For lifting card sheets, our jug gripper has two cross members, each with a suction cup at both ends. Design that member; we need 600 a year.

Measure from its middle. It lies across the undersides of two 40 mm wide beams, centred at ±110 mm. On each beam's centreline an M8 thread above the beam is reached from below, right through your part. A 12 mm steel sleeve round that screw comes down out of the beam and is cut to suit your depth; it can take the clamping force.

The cups sit at ±510 mm on upright M12 stems with a nut above and a collar below. Allow 100 N up or down at each cup, in case one catches on a stack. Keep it light, and within 550 mm of the middle.

Each end is a 400 mm cantilever with a small load, and weight counts, so I use 30 x 30 x 2 mm square tube in 6061, sawn to 1,060 mm and drilled in a jig. That leaves 20 mm beyond each cup's centre.

A cup that catches puts 100 N × 400 mm = 40 N m on the section at the beam's screw. With the holes taken out it has about 1,260 mm³ left, so the stress is 32 MPa. The tube bends between the beams too, so the tip moves about 1.7 mm.

A 2 mm wall would crush under an M8 screw. So at ±110 mm the upper wall has a 12.2 mm hole and the lower wall a 9 mm one: the sleeve passes through the top and stands on the bottom wall, and the screw clamps metal to metal. At ±510 mm plain 13.5 mm holes go through both walls for the cup stems. No sleeve props the walls there, and an M12 nut at its usual torque would crush them. Tighten it to 3 N m only, which still clamps with about 1.2 kN, and secure it with thread locker.

The ends stay open, with their edges chamfered 0.4 mm.

The model, in build123d:

```python
"""Outrigger."""

import math
from collections import namedtuple
from functools import cache
from build123d import *

RIGHT, LEFT, AHEAD, BACK, UP, DOWN = (Vector(v) for v in ((1, 0, 0), (-1, 0, 0), (0, 1, 0), (0, -1, 0), (0, 0, 1), (0, 0, -1)))
Drill = namedtuple("Drill", "spots out d depth")  # plain holes; out points away from the metal
Ream = namedtuple("Ream", "spots out d depth point", defaults=[140])  # dowel holes; point: the angle of the drill that goes first
Tap = namedtuple("Tap", "spots out d depth drilled", defaults=[0])  # tapped holes, drilled three pitches deeper, or on as a grease way
Seat = namedtuple("Seat", "spots out steps")  # stepped bores with a lead-in: (diameter, depth) from the face inward
PITCH = {3: 0.5, 4: 0.7, 5: 0.8, 6: 1, 8: 1.25, 10: 1.5, 12: 1.75, 16: 2, 20: 2.5, 30: 2}
CLEAR = {3: 3.4, 4: 4.5, 5: 5.5, 6: 6.6, 8: 9, 10: 11, 12: 13.5, 16: 17.5, 20: 22}
LEAD_IN = 0.6  # chamfer on bores, spigots and shaft ends
EDGE_BREAK = 0.4  # on cut edges that a hand meets
REAM_PAST = 3  # the drill goes this far past the reamer


def facing(at, out, across=None):
    """The plane through at that looks along out."""
    return Plane(Vector(at), across or (AHEAD if abs(Vector(out).X) > 0.9 else RIGHT), out)


BEAM_X = 110
BAR = 30
BAR_WALL = 2
BAR_L = 1060
CUP_X = 510
CRUSH_D = 12
BAR_CUTS = dict(screws=Drill([Vector(s * BEAM_X, 0, BAR / 2) for s in (-1, 1)], UP, CLEAR[8], BAR), cups=Drill([Vector(s * CUP_X, 0, BAR / 2) for s in (-1, 1)], UP, CLEAR[12], BAR))
BAR_CUTS["sleeves"] = Drill(BAR_CUTS["screws"].spots, UP, CRUSH_D + 0.2, BAR_WALL)


def polygon(points, plane=Plane.XY, radius=0):
    turning = sum(a[0] * b[1] - a[1] * b[0] for a, b in zip(points, [*points[1:], points[0]]))
    with BuildSketch(plane) as outline:
        Polygon(*(points if turning > 0 else points[::-1]), align=None)
        if radius:
            fillet(outline.vertices(), radius)
    return outline.sketch


def spun(points):
    """The solid that the outline (radius, z) sweeps round z."""
    with BuildPart() as solid:
        revolve(polygon(points, Plane.XZ), Axis.Z)
    return solid.part


def hole_outline(cut):
    """Half the section of one hole: radius, and height over its face."""
    if isinstance(cut, Seat):
        r = cut.steps[0][0] / 2
        points, top = [(0, 0), (r + LEAD_IN, 0)], LEAD_IN
        for d, depth in cut.steps:
            points, top = points + [(d / 2, -top), (d / 2, -depth)], depth
        return points + [(0, -top)]
    over = 1 if isinstance(cut, Ream) else 0  # some start on a sloping skin
    points = [(0, over), (cut.d / 2, over), (cut.d / 2, -cut.depth)]
    if isinstance(cut, Drill):
        return points + [(0, -cut.depth)]
    d, depth = pilot_hole(cut)
    point = cut.point if isinstance(cut, Ream) else 140
    return points + [(d / 2, -cut.depth), (d / 2, -depth), (0, -depth - d / 2 * math.tan(math.radians(90 - point / 2)))]


def pilot_hole(cut):
    """Diameter and depth of the drill that goes before a tap or a reamer."""
    return (cut.d - PITCH[cut.d], cut.drilled or cut.depth + 3 * PITCH[cut.d]) if isinstance(cut, Tap) else (cut.d - (0.3 if cut.d <= 13 else 0.25), cut.depth + REAM_PAST)


def holes(*cuts):
    """The metal that these features take away."""
    return [facing(at, cut.out).location * hole for cut in cuts for hole in [spun(hole_outline(cut)).solid()] for at in cut.spots]


def long_wires(face):
    """A plate's outline and its windows, without the screw holes."""
    return [face.outer_wire(), *(w for w in face.inner_wires() if w.length > 100)]


def cut_edges(blank, along=Axis.Z):
    """Those on both faces of a plate, or at both ends of a tube."""
    faces = blank.faces().sort_by(along)
    return [edge for face in (faces[0], faces[-1]) for wire in long_wires(face) for edge in wire.edges()]


def box_tube(size, wall, radius, plane, length, *cuts):
    with BuildPart() as tube:
        with BuildSketch(plane):
            RectangleRounded(*size, radius)
            RectangleRounded(size[0] - 2 * wall, size[1] - 2 * wall, radius - wall, mode=Mode.SUBTRACT)
        extrude(amount=length / 2, both=True)
        if cuts:  # a screwed rail, whose ends lie open
            chamfer(cut_edges(tube, Axis(plane.origin, plane.z_dir)), EDGE_BREAK)
            add(holes(*cuts), mode=Mode.SUBTRACT)
    return tube.part


@cache
def make_outrigger():
    return box_tube((BAR, BAR), BAR_WALL, BAR_WALL + 1, Plane.YZ, BAR_L, *BAR_CUTS.values())


result = make_outrigger()
```
